A pool cleaner's propeller needs a housing that leads water in, round the blades and on to the outlet, and keeps fingers away. Two per machine, 100,000 a year, always wet.

Datum: motor face on the shaft's axis; x outward, y sideways, z up.

- Motor cap: face at x 3, with a centring rim 41.7 across and 1.5 high. Its ears begin at radius 23.3, at 45° and 225°.
- Fixing bosses for 2.9 mm screws: y ±29, z 0, ending at x 3.
- Propeller: 40 across, x 12 to 21.5; shaft end at x 26.5.
- Outlet wall: back face at x 28.7 on the axis, its top leaning 16° toward the motor. The opening is 40 wide, from z -4 to 14.8, and a grid in it leaves gaps 5 wide.
- Flow 58 L/min.
- A 5.6 mm rod must not enter.

Twenty slots, 4 mm wide, ring the space just ahead of the blades. They keep the 5.6 mm rod out and offer about 570 mm², so 58 L/min enters at 1.7 m/s. All of them run straight up or down, so the two mould halves form them without extra slides; one core forms the bore.

That bore is 41.9 across at the cap and narrows slightly for draft, which leaves about 0.8 mm round the propeller. The wall is 2.1 thick, and so stays inside the cap's ears.

The outlet sits higher than the shaft. A steep ramp therefore closes the lower part of the duct behind the blades and turns the water up. The mouth is cut at the same 16° as the outlet wall, 0.3 mm from it. It has no bars of its own: there the outlet wall's grid, with its 5 mm gaps, keeps the rod out. Two flat ears take the screws. Polycarbonate is chosen because it is tough.

The part in build123d (millimetres):

```python
"""Guard."""

import functools
import math
from build123d import *

DRAFT = 1  # degrees; no wall of this part uses it
RIB_DRAFT = 0.6  # on the slots; the bore has 0.55


def tan(degrees):
    return math.tan(math.radians(degrees))


CLEAR = {2.2: 2.5, 2.9: 3.3, 3.5: 3.9}
FLAP_AT = (81, 0, 143)
FLAP_TILT = 16
FLAP_BACK = 1.6
MOUTH_GAP = 0.3  # between a guard and the back of the outlet wall
PUMP_Z, MOTOR_X = 124, 53.5  # the shafts' height, the motors' front faces
EAR_R = 29
GUARD_SCREWS = [(EAR_R, 0), (-EAR_R, 0)]
CAP_T = 3
DUCT_D, DUCT_WALL = 41.9, 2.1


def post(d, z0, z1, draft=RIB_DRAFT):
    """A round post or hole, d across at z0, that narrows toward z1."""
    with BuildPart() as body:
        with BuildSketch(Plane.XZ):
            Polygon((0, z0), (d / 2, z0), (d / 2 - abs(z1 - z0) * tan(draft), z1), (0, z1), align=None)
        revolve(axis=Axis.Z)
    return body.part


def block(length, width, r, z0, z1, draft=DRAFT):
    """A block with round corners that narrows from z0 toward z1."""
    less = abs(z1 - z0) * tan(draft)
    with BuildPart() as body:
        for z, by in ((z0, 0), (z1, less)):
            with BuildSketch(Plane.XY.offset(z)):
                if r:
                    RectangleRounded(length - 2 * by, width - 2 * by, r - by)
                else:
                    Rectangle(length - 2 * by, width - 2 * by)
        loft(ruled=True)
    return body.part


def across(width, *profile):
    """A side profile of corners (x, z), drawn out evenly along y."""
    with BuildPart() as body:
        with BuildSketch(Plane.XZ):
            Polygon(*profile, align=None)
        extrude(amount=width / 2, both=True)
    return body.part


def common(first, *others):
    with BuildPart() as body:
        add(first)
        for other in others:
            add(other, mode=Mode.INTERSECT)
    return body.part


def seat_x(z, behind=0):
    """Where the outlet wall's front face, on which a flap seats, or a plane behind it, lies at height z."""
    return FLAP_AT[0] + (FLAP_AT[2] - z) * tan(FLAP_TILT) - (FLAP_BACK + 0.02 + behind) / math.cos(math.radians(FLAP_TILT))


PUMP = Plane((MOTOR_X, 0, PUMP_Z), x_dir=(0, 1, 0), z_dir=(1, 0, 0))  # the front motor's face; z along its shaft


def guard_side(wall=0):
    """The guard seen from the side: its mouth lies just behind the outlet wall, and a ramp leads up to it."""
    mouth = [(seat_x(z, 2.5 + MOUTH_GAP) + wall, z) for z in (116.5, 150)]
    ramp = [(x - 1.1 * wall, z) for x, z in ((76.5, 98), (mouth[0][0] - wall + 3.4, 124.5))]
    return common(across(80, (40, 95), (mouth[0][0] + 6.2, 95), mouth[1], (40, 150)), across(80, (40, 98), ramp[0], ramp[1], (ramp[1][0], 150), (40, 150)))


def guard_bore(more=0):
    return common(PUMP * post(DUCT_D, CAP_T - more, 36, 0.55), guard_side(DUCT_WALL))


@functools.cache
def make_guard():
    """A slotted intake, the shroud of the propeller, and the way up to the outlet. The brief's datum lies at (53.5, 0, 124) here; the axes run the same way."""
    with BuildPart() as ears:
        with BuildSketch(Plane.XY.offset(CAP_T)):
            SlotCenterToCenter(2 * EAR_R, 7.6)
            with Locations(*GUARD_SCREWS):
                Circle(CLEAR[2.9] / 2, mode=Mode.SUBTRACT)
        extrude(amount=3)
    with BuildPart() as guard:
        add(PUMP * post(DUCT_D + 2 * DUCT_WALL, CAP_T, 36, 0))
        add(guard_side(), mode=Mode.INTERSECT)
        add(PUMP * ears.part)
        add(guard_bore(), mode=Mode.SUBTRACT)
        for y, width in ((0, 9.6), (10.3, 8), (-10.3, 8), (18.2, 5), (-18.2, 5)):
            with Locations(*[(MOTOR_X + z, y) for z in (7.6, 12.7)]):
                for way in (1, -1):
                    add(block(4, width, 0, PUMP_Z + 24 * way, PUMP_Z + (3 if width < 7 else 12) * way, RIB_DRAFT), mode=Mode.SUBTRACT)
    return guard.part


result = make_guard()
```
